Please design the right-hand landing skid of a single-seat electric multicopter that hire customers will fly. It lies fore and aft on the ground and must slide over grass when the craft lands with some forward speed, or drifts back.

Two spring legs stand on it. Their feet are notched for a 35 mm round, and flat plates 35 mm apart grip the skid beside each foot. M6 bolts cross the skid's axis in shear. Measured forward from the craft's centre, they lie at 313 and 423 mm for the front foot, and at -693 and -583 mm for the rear. The outboard end of each bolt points up, by 12.7° in front and 13.7° at the rear.

The worst landing puts 3.2 kN on this skid, spread along level ground. It will see mud, stones and rain. We need 100 a year, and mechanics will replace them often.

The plates and notches call for a 35 mm round, so I use one tube, cold-bent at both ends. Separate tips would need joints where the skid strikes the ground.

The wall is 1.5 mm in 6061-T6. The flat runs to 848 mm ahead, 510 mm beyond the axis of the front leg, which stands at 338 mm. The bolts have 0.2 mm of play, so I don't count on the plates to share the bending. With 3.2 kN spread over 1,712 mm of flat, the bending at the leg is 1.87 x 510² / 2 = 243 N m. The section of 1,268 mm³ then sees 192 MPa, about 70% of yield. The bolt holes lie close to the neutral plane, where they cost little strength. But the thin wall alone can't take the bolts' usual torque: a foot's two M6 bolts then squeeze with about 18 kN, and the tube flattens between the plates at about 5 kN. So each bolt passes through a 6061-T6 spacer, 10 mm in diameter, 35 mm long and bored to 6.2 mm, which sits in a 10.2 mm hole across the skid. The plates close on its ends. A bolt's 9 kN on its 48 mm² makes 186 MPa, two thirds of yield, so mechanics can tighten the nuts as usual.

The toe turns up by 36° and rises about 140 mm, because most sliding is forward. The heel needs less, 16°. Both bends have a radius of 175 mm, five times the diameter, so one bending tool makes both. The eight wall holes are drilled in a jig after bending, so that they line up with both feet. Paint finishes it. The four spacers are then glued in, so that no mechanic can leave one out, and a ribbed plug pressed into each upturned end keeps out rain and mud.

CAD program (FreeCAD, mm):

```python
"""Skid right."""

import math
import FreeCAD as App
import Part
from FreeCAD import Vector

SPACER_HOLE = 10.2  # a 10 mm spacer round each M6 bolt keeps the plates from flattening the tube
SKID_D, SKID_WALL, SKID_BEND = 35, 1.5, 175
SKID_FRONT, SKID_REAR, TOE_L, TOE_ANGLE, HEEL_L, HEEL_ANGLE = 905, -889, 240, 36, 235, 16
ARCH_ANGLE = 78
FRONT_ARCH, REAR_ARCH = (338, 19), (-668, 29)  # station of the feet, forward rake
SKID_BOLTS = (-25, 85)
UP = Vector(0, 0, 1)
FORE = Vector(0, 1, 0)
RIGHT = Vector(1, 0, 0)


def sin(degrees):
    return math.sin(math.radians(degrees))


def cos(degrees):
    return math.cos(math.radians(degrees))


def tan(degrees):
    return math.tan(math.radians(degrees))


ARCHES = (FRONT_ARCH, REAR_ARCH)


def bolt_axis(rake):
    """Square to the skid and to the right leg, facing outboard."""
    leg = Vector(-cos(ARCH_ANGLE), sin(ARCH_ANGLE) * sin(rake), sin(ARCH_ANGLE) * cos(rake))
    return FORE.cross(leg).normalize()


def skid_holes():
    return [(Vector(0, station + x, 0), bolt_axis(rake), SPACER_HOLE) for station, rake in ARCHES for x in SKID_BOLTS]


def tube_section(center, normal):
    outer = Part.Face(Part.Wire(Part.makeCircle(SKID_D / 2, center, normal)))
    inner = Part.Face(Part.Wire(Part.makeCircle(SKID_D / 2 - SKID_WALL, center, normal)))
    return outer.cut(inner).Faces[0]


heel, toe = (SKID_BEND * tan(angle / 2) for angle in (HEEL_ANGLE, TOE_ANGLE))
rear, front = FORE * (SKID_REAR + heel), FORE * (SKID_FRONT - toe)
skid = tube_section(rear, FORE).extrude(front - rear)
pieces = []
for end, way, angle, length in ((rear, -1, HEEL_ANGLE, HEEL_L - heel), (front, 1, TOE_ANGLE, TOE_L - toe)):
    mouth = tube_section(end, FORE * way)
    pivot = end + UP * SKID_BEND
    pieces.append(mouth.revolve(pivot, RIGHT * way, angle))
    tip = mouth.rotated(pivot, RIGHT * way, angle)
    pieces.append(tip.extrude(Vector(0, way * cos(angle), sin(angle)) * length))
skid = skid.multiFuse(pieces).removeSplitter()
for center, axis, diameter in skid_holes():
    skid = skid.cut(Part.makeCylinder(diameter / 2, 2 * SKID_D, center - axis * SKID_D, axis))

result = skid
Part.show(result)
```
